Toothed pulley for two shafts in a robot's wrist, 600 a year. Both shafts are 8 mm, with a 2 × 2 × 8 key that stands 0.8 mm out. From its shoulder, one shaft reaches 13 mm and the other 13.5. Each end has an M3 thread, and a washer 36 mm across goes on it.

The belt is HTD 5M, 9 mm wide, and runs from 2.5 to 11.5 mm off the shoulder. The pulley at its other end has 20 teeth, and the drive must be 1:1.

Peak torque is 0.8 N m, at up to 5,000 rpm and with constant reversals. The room is dry, with no grease for the belt. Keep the inertia low, and the belt from wandering off.

A 1:1 drive means 20 teeth, which gives an outside diameter of 20 × 5/π - 1.14 = 30.69 mm. The grooves have the standard HTD 5M form, 2.16 deep.

Aluminium keeps the inertia low. It is left bare, so its wear under the dry belt is to be tested. The key presses with 0.8/0.004 = 200 N on 0.8 × 6 mm, or 42 MPa, which 6061-T6 bears well.

It is 14 mm long, more than either shaft end, so the washer clamps the pulley against the shoulder and never bottoms on the shaft. That washer also serves as the outer flange. The pulley itself needs only the inner one, 36 mm across and 2 thick, and the belt runs 0.5 mm off it. With one side open, the grooves can be milled straight in from the end. The blank is turned from bar, and the keyway is broached.

The model, in CadQuery:

```python
"""Bevel pulley."""

import math
import cadquery as cq


def polar(radius, angle, at=(0, 0)):
    return at[0] + radius * math.cos(math.radians(angle)), at[1] + radius * math.sin(math.radians(angle))


BELT_PITCH = 5
GROOVE_DEPTH, GROOVE_R, GROOVE_FLARE, TOOTH_TIP_R = 2.16, 1.56, 7, 0.48  # the HTD 5M pulley groove; flare: of each flank, in degrees
SMALL_TEETH = 20
SMALL_OD = round(SMALL_TEETH * BELT_PITCH / math.pi - 1.14, 2)
PULLEY_L = 14
PULLEY_FLANGE = (36, 2)
BORE = 8
CHAMFER = 0.3
KEY = (2, 8)
KEYWAY_REACH = BORE / 2 + 1  # how far the hub's keyway (DIN 6885) reaches from the axis


def pulley_rim(teeth, outside, low, high):
    """The rim of an HTD pulley: at each pitch a rounded tip, a round root between flared flanks, another tip and a land. A land lies on +x."""
    root, tip = outside / 2 - GROOVE_DEPTH + GROOVE_R, outside / 2 - TOOTH_TIP_R
    spread = GROOVE_FLARE + math.degrees(math.asin((GROOVE_R + TOOTH_TIP_R - root * math.sin(math.radians(GROOVE_FLARE))) / tip))
    pitch = 360 / teeth
    flank = 90 - GROOVE_FLARE
    middle = (flank - spread) / 2

    rim = cq.Workplane("XY", origin=(0, 0, low)).moveTo(*polar(outside / 2, pitch / 2 - spread))
    for k in range(teeth):
        a = pitch * (k + 0.5)
        first, bottom, last = polar(tip, a - spread), polar(root, a), polar(tip, a + spread)
        rim = (
            rim
            .threePointArc(polar(TOOTH_TIP_R, a + middle, first), polar(TOOTH_TIP_R, a + flank, first))
            .lineTo(*polar(GROOVE_R, a + flank + 180, bottom))
            .threePointArc(polar(GROOVE_R, a + 180, bottom), polar(GROOVE_R, a - flank + 180, bottom))
            .lineTo(*polar(TOOTH_TIP_R, a - flank, last))
            .threePointArc(polar(TOOTH_TIP_R, a - middle, last), polar(outside / 2, a + spread))
            .threePointArc(polar(outside / 2, a + pitch / 2), polar(outside / 2, a + pitch - spread))
        )
    return rim.close().extrude(high - low)


def belt_grooves(teeth, outside, low, high):
    gaps = cq.Workplane("XY", origin=(0, 0, low)).circle(outside / 2 + 1).extrude(high - low)
    return gaps.cut(pulley_rim(teeth, outside, low, high))


flange_r, flange_top = PULLEY_FLANGE[0] / 2, PULLEY_FLANGE[1]

# A turned blank along z
blank = (
    cq.Workplane("XZ")
    .polyline([
        (BORE / 2 + CHAMFER, 0),
        (flange_r - CHAMFER, 0),
        (flange_r, CHAMFER),
        (flange_r, flange_top - CHAMFER),
        (flange_r - CHAMFER, flange_top),
        (SMALL_OD / 2, flange_top),
        (SMALL_OD / 2, PULLEY_L - CHAMFER),
        (SMALL_OD / 2 - CHAMFER, PULLEY_L),
        (BORE / 2 + CHAMFER, PULLEY_L),
        (BORE / 2, PULLEY_L - CHAMFER),
        (BORE / 2, CHAMFER),
    ])
    .close()
    .revolve(360, (0, 0), (0, 1))
)

hub_keyway = cq.Workplane("XY").box(KEYWAY_REACH, KEY[0], PULLEY_L, centered=(False, True, False))

result = blank.cut(belt_grooves(SMALL_TEETH, SMALL_OD, flange_top, PULLEY_L)).cut(hub_keyway)
```
